A mower charges through two metal blades on top of its camera head. This is the right-hand one. It carries 3 A, outdoors and wet, and is gripped several times a day.

The datum is the lower of two mounting bosses inside the head, at its rear-facing tip. The second boss is 20 mm above it. Both are 6.2 mm across at the tip and take 2.9 mm tapping screws from behind. The station's sprung jaw grips an upright blade 1.5 mm thick, whose middle plane is 10 mm to the left of the bosses. The jaw comes from ahead, with its lower edge at height 40. The blade passes through a slot in the head's roof, 1.9 mm wide at the blade's rear edge and widening to 2.7 mm at its front end. The roof's outside is at about 35 where the blade ends, 39.5 mm ahead, and rises to about 44 near the bosses' plane. Below the roof, the head's front wall is 27 mm ahead. A lead with an M3 ring terminal must be attached, and must come off without loosening the blade. 20,000 a year.

The jaw fixes the thickness at 1.5 mm, so the contact is stamped from sheet and bent once. Brass C260 conducts well, bends without cracking and does not rust; nickel plating keeps the gripped faces clean.

The upright blade reaches forward only in the slot and above it. Below the roof the outline steps back to 21.5 mm ahead, clear of the front wall. Outside, it stands 5 to 8 mm proud, and its top rises toward the rear, so the jaw grips deeper as the mower drives in. The front corners are rounded by 1.5 mm in side view, but that does not spread the jaw: a square edge would still meet it with the full 1.5 mm. Both sides of this front edge therefore have a coined bevel, 0.4 mm deep and 1 mm long, which leaves 0.7 mm to enter the jaw.

At the rear a tab bends outward to the right, with an inside radius equal to the thickness. It lies on both bosses and has three holes of 3.3 mm. The outer two fix the contact. The middle one is for the lead alone, so the lead can be changed while the blade stays tight.

CAD program (build123d, mm):

```python
"""Right charging contact: x forward, y left, z up. The datum, the tip of the lower boss, is at (372.5, -10, 232)."""

import functools
import math
from build123d import *

SMALL = (2.9, 9.5, 2.4, 3.3, 6.2)
CONTACT_T = 1.5
CONTACT_X = 374
CONTACT_HOLES, TERMINAL_Z, TAB_TOP = (10, (232, 252)), 242, 258  # y from the blade, and z
CONTACT = [(CONTACT_X, 226), (380, 226), (390, 244), (394, 266), (412, 267), (410, 275), (CONTACT_X, 281.5)]
CONTACT_BEVEL = 1, 0.4  # length, and depth on each side


def tan(degrees):
    return math.tan(math.radians(degrees))


def pin(x, y, z0, z1, d, draft=0):
    """A round feature of diameter d at z0, which narrows toward z1 by the draft."""
    plane, length = Plane((x, y, z0), x_dir=(1, 0, 0), z_dir=(0, 0, z1 - z0)), abs(z1 - z0)
    return Solid.make_cone(d / 2, d / 2 - length * tan(draft), length, plane) if draft else Solid.make_cylinder(d / 2, length, plane)


END_VIEW = Plane.YZ


@functools.cache
def make_left_charging_contact():
    """A blade in the xz plane. Its tab is bent outward, and takes two fixing screws and, between them, the lead's own screw and nut."""
    t, (hole_y, heights), low = CONTACT_T, CONTACT_HOLES, CONTACT[0][1]
    with BuildPart() as contact:
        with BuildSketch(Plane.XZ) as blade:
            Polygon(*CONTACT, align=None)
            fillet(blade.vertices().filter_by(lambda v: v.X > CONTACT_X + 1), 1.5)
        extrude(amount=t / 2, both=True)
        # A coined bevel on both sides of the front edge spreads the jaw; the cuts run out past the edge's ends
        (length, depth), ((x0, z0), (x1, z1)) = CONTACT_BEVEL, CONTACT[4:6]
        for side in (1, -1):
            section = lambda k: Wire.make_polygon([(x0 + (x1 - x0) * k + u * length, side * (t / 2 + v * depth), z0 + (z1 - z0) * k) for u, v in ((0.5, -1.5), (0.5, 0.5), (-1.5, 0.5))])
            add(Solid.make_loft([section(-1), section(2)], ruled=True), mode=Mode.SUBTRACT)
        with BuildSketch(Plane.XY.offset(low)):
            with Locations((CONTACT_X, 1.5 * t)):
                Circle(2 * t)
                Circle(t, mode=Mode.SUBTRACT)
                Rectangle(2 * t, 2 * t, align=(Align.MAX, Align.MAX), mode=Mode.INTERSECT)
            with Locations((CONTACT_X - 2 * t, 1.5 * t)):
                Rectangle(t, hole_y + 5 - 1.5 * t, align=(Align.MIN, Align.MIN))
        extrude(amount=TAB_TOP - low)
        add([END_VIEW * pin(hole_y, z, CONTACT_X - 5, CONTACT_X, SMALL[3]) for z in (*heights, TERMINAL_Z)], mode=Mode.SUBTRACT)
    return contact.part


with BuildPart() as contact:
    add(make_left_charging_contact())
    mirror(about=Plane.XZ, mode=Mode.REPLACE)

result = contact.part
```
